A belt pulley's shaft is held endwise by its gearhead; its free end runs in a 6002 bearing (32 mm outside, 9 wide), which this part must carry and close off from light dust. The housing wall is 12 mm thick with a 50 mm bore, and has M4 threads 24.5 mm to either side of the axis and 17 mm above and below it. Counting inward from the wall's outer face, the bearing lies at 1 to 10 mm and the nearest wheel starts at 13.5 mm, while a 20 mm washer on the shaft's end reaches 3 mm outward. The bearing load is up to 840 N across the shaft, and 600 caps are needed a year.

The gearhead already fixes the shaft, so a second fixed bearing would fight it as the parts warm up. I give the outer ring a plain 32 mm seat, 11 mm long, in which it can slide, with 1 mm free behind it.

The seat is inside a spigot 0.03 mm under the 50 mm bore. The spigot carries the 840 N straight into the wall, so the four M4 screws only hold the cap on. It is 11 mm long, which keeps it within the 12 mm wall and away from the wheel.

A 58 x 54 mm plate, 6 mm thick, covers the bore. Inside it, a 25 mm recess 4 mm deep clears the turning washer by 1 mm and leaves a closed 2 mm floor against dust. I mill the cap from 6061-T6, with seat and spigot on one axis.

The part in OpenSCAD (millimetres):

```openscad
// Bearing cap. Z points into the housing. The gearhead locates the shaft, so the bearing is free to slide in its seat.

$fn = 96;
eps = 0.01;

LEAD_IN = 0.5;
CLEARANCE = [[3, 3.4], [4, 4.5], [5, 5.5], [6, 6.6]];
DRIVE_BORE = 50;  // through both walls: it passes the wheels on their shaft, and centres gearhead and cap
SIDE_HOLES = [for (x = [-24.5, 24.5], y = [-17, 17]) [x, y]];  // over the M4 threads in the housing wall
CAP_L = 58;
CAP_H = 54;
CAP_T = 6;
CAP_R = 4.5;
CAP_RECESS = [25, 4];
MAIN_BEARING = [15, 32, 9];
SPIGOT_H = 11;
SPIGOT_PLAY = 0.03;

module plate() {
    translate([0, 0, -CAP_T])
        linear_extrude(CAP_T)
            offset(r = CAP_R)
                square([CAP_L - 2 * CAP_R, CAP_H - 2 * CAP_R], center = true);
}

module spigot() {
    r = (DRIVE_BORE - SPIGOT_PLAY) / 2;
    rotate_extrude()
        polygon([
            [0, -eps],
            [r, -eps],
            [r, SPIGOT_H - LEAD_IN],
            [r - LEAD_IN, SPIGOT_H],
            [0, SPIGOT_H]
        ]);
}

// bearing seat with its lead-in, and the recess behind it
module seat() {
    r = MAIN_BEARING[1] / 2;
    rotate_extrude()
        polygon([
            [0, -CAP_RECESS[1]],
            [CAP_RECESS[0] / 2, -CAP_RECESS[1]],
            [CAP_RECESS[0] / 2, 0],
            [r, 0],
            [r, SPIGOT_H - LEAD_IN],
            [r + LEAD_IN + eps, SPIGOT_H + eps],
            [0, SPIGOT_H + eps]
        ]);
}

difference() {
    union() {
        plate();
        spigot();
    }
    seat();
    for (p = SIDE_HOLES)
        translate([p[0], p[1], -CAP_T - eps])
            cylinder(h = CAP_T + 2 * eps, d = lookup(4, CLEARANCE));
}
```
